Each of a drone's four arms folds on a fork bolted to the frame. Design the fork, one piece for all corners, left and right.

Axes: x out along the arm's axis, y toward the folding side, z along the hinge pin. The frame's flat pad is at x = -42, with holes for M8 screws at y ±19, z ±20, and for 5 mm dowels at (y, z) = (-19, -31) and (19, 31). A cable plug 28 mm across stands out 26 mm from the pad at y = -3.

The 12 mm hinge pin is at x 0, y 30. The arm's end, with its flanged bushes, is 62.0 mm high there; the flanges are 20 mm across. A lock lever, its cheeks about 33 mm apart, turns on a 6 mm pin at x 30, y -51. The open arm's stop screw presses at x 42, y -38.

Worst load: 518 N of lift at x = 845. Outdoors, fertiliser. 8,000 a year.

The lift makes 518 N × 0.845 m = 438 N m at the pin. Two lugs, 72 mm apart between centres, take it as a pair of 6.1 kN forces. At 10 mm thickness each bears 51 MPa under the 12 mm pin.

A356, cast in a gravity die, suits a tough part with thick and thin places. The 7 mm back wall carries four bosses that give the M8 threads 15 mm of depth. These freeze last, so chills lie against the pad. At the pad the moment is 460 N m, and each bolt on the stretched side takes about 3.4 kN.

The fork is milled to 62.1 mm, which leaves the bushes 0.1 mm of play. Just past their flanges its mouth flares at 20°, so the arm's end finds its way in. An opening about 30 mm across passes the plug.

A wall on the side away from the fold carries the lever's pin and meets the stop screw. Apart from the dowel holes the shape is symmetrical about its middle plane, so turning it over serves the other hand. Pockets 5 mm deep lighten the lugs.

The model, in build123d:

```python
"""Hinge base."""

import math
from collections import namedtuple
from functools import cache
from itertools import product as grid
from build123d import *

DRAFT = 1.0
SIDES = (-1, 1)
PIN_AT = (0, 30)
PIN_D = 12
PAD_X, BASE_BACK, BASE_HALF, LUG_IN, LUG_OUT = -42, 7, 42, 31.05, 41
BASE_BOLTS, BASE_BOLT_DEPTH = list(grid((-19, 19), (-20, 20))), 15
FORK_FLOOR, FORK_STOCK, FORK_CUTTER = -22, 0.4, 16
CABLE_BORE = 30
CABLE_Y = -3
BUTT_X, LOCK_WALL = 42, (-42, -35)
FORK_FLARE = (10.5, 20)
BASE_DOWELS, BASE_DOWEL = [(-19, -31), (19, 31)], (5, 12, 7.5)  # they set the rotor's tilt; diameter, length, depth in the base
LEVER_AT = (30, -51)
LOCK_PIN_D = 6
LOCK_LUG = 15


def outline(points, r=0):
    """A closed outline. A third number in a corner is its own radius."""
    if sum(a[0] * b[1] - a[1] * b[0] for a, b in zip(points, [*points[1:], points[0]])) < 0:
        points = points[::-1]
    face = Face(Wire.make_polygon([(p[0], p[1], 0) for p in points]))
    for p in points:
        if radius := p[2] if len(p) > 2 else r:
            face = face.fillet_2d(radius, [face.vertices().sort_by_distance((p[0], p[1], 0))[0]])
    return face


def rect(u0, u1, v0, v1, r=0):
    return outline([(u0, v0), (u1, v0), (u1, v1), (u0, v1)], r)


def disc(d, u=0, v=0):
    return Face(Wire.make_circle(d / 2, Plane((u, v, 0))))


def polar(r, angle):
    return r * math.cos(math.radians(angle)), r * math.sin(math.radians(angle))


def boss(axis, a, b, sketch, draft=0, at=Location(), mode=Mode.ADD):
    """Extrudes sketches from a to b along an axis, narrowing by draft. They lie in (y, z), (x, z) or (x, y)."""
    plane = {"x": Plane.YZ.offset(a), "y": Plane.XZ.offset(-a), "z": Plane.XY.offset(a)}[axis]
    faces = [at * plane.location * f for f in (sketch if isinstance(sketch, list) else [sketch])]
    return extrude(faces if (b > a) != (axis == "y") else [-f for f in faces], abs(b - a), taper=draft, mode=mode)


def pocket(axis, a, b, sketch, draft=0, at=Location()):
    return boss(axis, a, b, sketch, draft, at, Mode.SUBTRACT)


def room(axis, a, b, sketch, draft=0):
    """The same extrusion as a solid of its own: what a core or slide keeps free."""
    return boss(axis, a, b, sketch, draft, mode=Mode.PRIVATE)


def both_ways(axis, half, sketch, draft=DRAFT, mode=Mode.ADD):
    """Drafted to each side of a parting through the origin."""
    for side in SIDES:
        boss(axis, 0, side * half, sketch, draft, mode=mode)


def turned(profile, at=Location(), mode=Mode.ADD):
    """Revolves corners (r, z) about the z axis of a place."""
    return revolve(at * Plane.XZ.location * outline(profile), Axis(at), mode=mode)


def toward(origin, direction):
    """A place whose z axis points that way."""
    return Plane(origin, z_dir=direction).location


Bore = namedtuple("Bore", "at along d depth tap tap_depth ream sink", defaults=(0, 0, 0, 0))
PITCH = {3: 0.5, 4: 0.7, 5: 0.8, 6: 1, 8: 1.25, 10: 1.5, 25: 1.5}


def tapped(at, along, size, length):
    return Bore(at, along, round((size - PITCH[size]) * 20) / 20, length + 3 * PITCH[size], size, length)


def reamed(at, along, d, depth):
    return Bore(at, along, math.floor((d - 0.15) * 4) / 4 if d > 13 else round(d - 0.2, 1), depth, ream=d, sink=d + 1)


def drill(bores):
    """Drilled, tapped and reamed holes, each with the drill's point."""
    tools = []
    for b in bores:
        r = (b.ream or b.d) / 2
        mouth = [(b.tap / 2, -1), (b.tap / 2, b.tap_depth), (r, b.tap_depth)] if b.tap else [(b.sink / 2, -1), (b.sink / 2, 0), (r, b.sink / 2 - r)] if b.sink else [(r, -1)]
        tools.append(turned([(0, -1), *mouth, (r, b.depth), (0, b.depth + 0.6 * r)], toward(b.at, b.along), Mode.PRIVATE))
    add(tools, mode=Mode.SUBTRACT)


DOWN = (0, 0, -1)
EAST = (1, 0, 0)
BASE_HOLES = [reamed((*PIN_AT, LUG_OUT), DOWN, PIN_D, 2 * LUG_OUT + 3), reamed((*LEVER_AT, LOCK_LUG), DOWN, LOCK_PIN_D, 2 * LOCK_LUG + 3),
              *(tapped((PAD_X, y, z), EAST, 8, BASE_BOLT_DEPTH + 3) for y, z in BASE_BOLTS), *(reamed((PAD_X, y, z), EAST, BASE_DOWEL[0], BASE_DOWEL[2] + 1) for y, z in BASE_DOWELS)]
FORK = (LOCK_WALL[1] + 1, 80, -LUG_IN, LUG_IN)


def fork_room():
    start, (run, rise) = FORK_FLARE[0], polar(20, FORK_FLARE[1])
    flare = room("y", 0, 60, outline([(start - run, rise - LUG_IN), (start + run, -rise - LUG_IN), (BUTT_X + 30, -rise - LUG_IN), (BUTT_X + 30, LUG_IN + rise), (start + run, LUG_IN + rise), (start - run, LUG_IN - rise)]))
    return room("x", BUTT_X + 30, PAD_X + BASE_BACK, rect(LOCK_WALL[1] - 0.1, 80, FORK_STOCK - LUG_IN - 0.8, LUG_IN - FORK_STOCK + 0.8, 4), 0.6) + flare


def cable_way():
    return room("x", PAD_X + BASE_BOLT_DEPTH + 1, PAD_X - 1, disc(CABLE_BORE + 0.6, CABLE_Y), 2)


@cache
def make_hinge_base(blank=False):
    back = PAD_X + BASE_BACK
    with BuildPart() as base:
        both_ways("z", LUG_OUT, outline([(PAD_X - 2, -BASE_HALF), (-24, -BASE_HALF, 3), (24, 44, 14), (PAD_X - 2, 44)]))
        both_ways("z", 22, rect(PAD_X, BUTT_X, LOCK_WALL[0], LOCK_WALL[1] + 2))
        split(bisect_by=Plane.YZ.offset(PAD_X), keep=Keep.TOP)
        add(fork_room(), mode=Mode.SUBTRACT)
        boss("x", back, PAD_X + BASE_BOLT_DEPTH, [rect(y - 8.5, y + 8.5, z - math.copysign(7.5, z), math.copysign(LUG_IN + 1, z), 3) for y, z in BASE_BOLTS], 2)
        both_ways("z", LOCK_LUG, outline([(LEVER_AT[0] - 8, LOCK_WALL[0] + 2), (LEVER_AT[0] - 8, LEVER_AT[1] - 8, 7.9), (LEVER_AT[0] + 8, LEVER_AT[1] - 8, 7.9), (LEVER_AT[0] + 8, LOCK_WALL[0] + 2)]))
        add(cable_way(), mode=Mode.SUBTRACT)
        webs = [outline([(-37, -32), (-25, -32), (-8, -1), (-37, 14)], 2), outline([(-37, 20), (-6, 4), (-2, 12), (-15, 22), (-15, 39), (-37, 39)], 2)]
        for side in SIDES:
            pocket("z", side * LUG_OUT, side * (LUG_OUT - 5), webs, 5)
        if not blank:
            pocket("x", BUTT_X + 1, FORK_FLOOR, rect(*FORK, FORK_CUTTER / 2 + 0.5))
            drill(BASE_HOLES)
    return base.part


result = make_hinge_base()
```
